- Closes a service opening on top of a robot's elbow, over the forearm's roll drive.
- Datum: centre of the opening, which is 64 x 34 mm.
- Round it is a machined flat of 104 x 64 mm, with four M4 threads, 9.5 mm deep, at ±44 along and ±26 across.
- It carries no load beyond knocks and a leaning hand. It must keep out fingers and tools (IP30), not water.
- Fitters take it off with a hex key and may handle it barehanded.
- Dry indoor air. Yearly need: 400.

Nothing here asks for more than a flat plate. 2 mm S235 over a 64 x 34 mm opening is stiff enough to lean on, and laser cutting makes the outline and holes in one pass with no tooling.

At 102 x 62 mm the lid stays 1 mm inside the machined flat on every side, so a small shift in the holes doesn't leave it hanging over the edge. It laps the opening by 19 mm at the ends and 14 mm at the sides, enough to close it to IP30 without a gasket.

The four holes are 4.5 mm for M4 screws, with 5 mm or more from centre to edge. Corners are rounded to 5 mm, and the blank is tumbled before powder coating, since people hold it by its edges.

The part in OpenSCAD (millimetres):

```openscad
// Elbow lid.

$fn = 96;

eps = 0.01;

clear_m4 = 4.5;
sheet = 2;
lid_half = [51, 31];
lid_radius = 5;
elbow_lid_taps = [44, 26];


function corners(u, v) = [[-u, -v], [u, -v], [u, v], [-u, v]];


// A flat blank with round holes, all of diameter d.
module plate(half, thickness, spots, d, radius) {
    difference() {
        linear_extrude(thickness)
            offset(r = radius)
                square(2 * (half - [radius, radius]), center = true);
        for (spot = spots)
            translate([spot[0], spot[1], -eps])
                cylinder(d = d, h = thickness + 2 * eps);
    }
}


plate(lid_half, sheet, corners(elbow_lid_taps[0], elbow_lid_taps[1]), clear_m4, lid_radius);
```
